The door of a vacuum furnace has two walls with cooling water between them. This brief covers the inner wall, the one that faces the chamber.

Distances run forward from the door's seal plane. The wall joins the front of the door's flange, at 55 mm, where the bore is 1,500 mm. A sight tube of 60 mm outside diameter passes through on the axis; its inner end lies at 460 mm and must open into the chamber. An outer wall will follow your shape and leave 20 mm for the water.

The worst load comes with vacuum inside and water at 3 bar outside: 4 bar together, pressing toward the chamber. During cooling, gas at 1.2 bar presses the other way. Metal shields stand between this wall and the 1,150 °C load, which must stay bright. One person swings the door by hand, so weight counts. We make 20 doors a year.

A flat wall would be far too heavy. At 10 mm thick, 4 bar would stress it to 0.75 × 0.4 × (750 / 10)² = 1,690 MPa. Domed forward, the same 10 mm sees only 0.4 × 1,017 / (2 × 10) = 20 MPa in its crown. The load presses on the outside of the dome, though, so buckling decides how thin it may be. A perfect sphere would buckle at 1.21 × 193,000 × (10 / 1,017)² = 22.6 MPa. Counting on only a tenth of that, as a spun dome is never perfect, leaves 2.3 MPa, over five times the 0.4 MPa it bears.

The crown's inside radius is 1,012.5 mm. A knuckle of 112.5 mm leads it into a straight skirt 30 mm long, which meets the flange at the 1,500 mm bore and keeps the weld away from the curve.

This shape puts the middle of the wall 462 to 472 mm in front of the seal. The sight tube therefore ends 2 mm inside the chamber and can be welded all round. Its hole is 60.2 mm.

Stainless 304 rusts neither toward the water nor toward the vacuum, where rust would spoil bright parts. Twenty a year don't repay a press tool, so the dish is spun, then faced at the rim and bored.

The model, in build123d:

```python
"""Door inner dish. Its rim lies on z = 0, 55 mm in front of the door's seal plane, and z runs forward."""

from functools import cache
from math import sqrt
from build123d import *
from build123d.topology import SkipClean

SEAM = 0.1  # fit-up gap on curved faces that are welded
BORE_R = 750
SHELL_WALL = 10
KNUCKLE, CROWN, DISH_SKIRT, DISH_SECTORS = 0.15, 1.35, 30, 12  # deep dished heads: knuckle and crown radius over the bore's radius
SIGHT_D = 60
HERE = (Pos(),)
CUT = Mode.SUBTRACT
TO_FRONT = Rot(90, 0, 0)


def circle(count, d, z=0, start=None):
    """Places on a bolt circle; they straddle the centre lines unless start is given."""
    first = 180 / count if start is None else start
    return [Rot(0, 0, first + k * 360 / count) * Pos(d / 2, 0, z) for k in range(count)]


def on(frames, places):
    return [frame * place for frame in frames for place in places]


def lifted(frames, z):
    return on(frames, [Pos(0, 0, z)])


def boss(d, z0, z1, at=HERE, mode=Mode.ADD):
    with Locations(*lifted(at, (z0 + z1) / 2)):
        Cylinder(d / 2, z1 - z0, mode=mode)


def bore(d, z0, z1, at=HERE):
    boss(d, z0, z1, at, CUT)


def dish(radius, inner, outer):
    """A dished head for that bore radius, sector by sector; its wall lies from inner to outer beyond the bore."""
    knuckle, crown = KNUCKLE * radius, CROWN * radius
    centre = Vector(radius - knuckle, DISH_SKIRT)
    pole = Vector(0, DISH_SKIRT - sqrt((crown - knuckle) ** 2 - centre.X ** 2))
    way = (centre - pole).normalized()
    with BuildSketch() as profile:
        with BuildLine():
            for o in (inner, outer):
                Line((radius + o, 0), (radius + o, DISH_SKIRT))
                RadiusArc((radius + o, DISH_SKIRT), centre + way * (knuckle + o), -(knuckle + o))
                RadiusArc(centre + way * (knuckle + o), (0, pole.Y + crown + o), -(crown + o))
            Line((radius + inner, 0), (radius + outer, 0))
            Line((0, pole.Y + crown + inner), (0, pole.Y + crown + outer))
        make_face()
    revolve([(place * TO_FRONT * profile.sketch).face() for place in circle(DISH_SECTORS, 0)], Axis.Z, 360 / DISH_SECTORS)


@cache
def make_door_inner_dish():
    with SkipClean(), BuildPart() as part:
        dish(BORE_R, 0, SHELL_WALL)
        bore(SIGHT_D + 2 * SEAM, 0, BORE_R)
    return part.part


result = make_door_inner_dish()
```
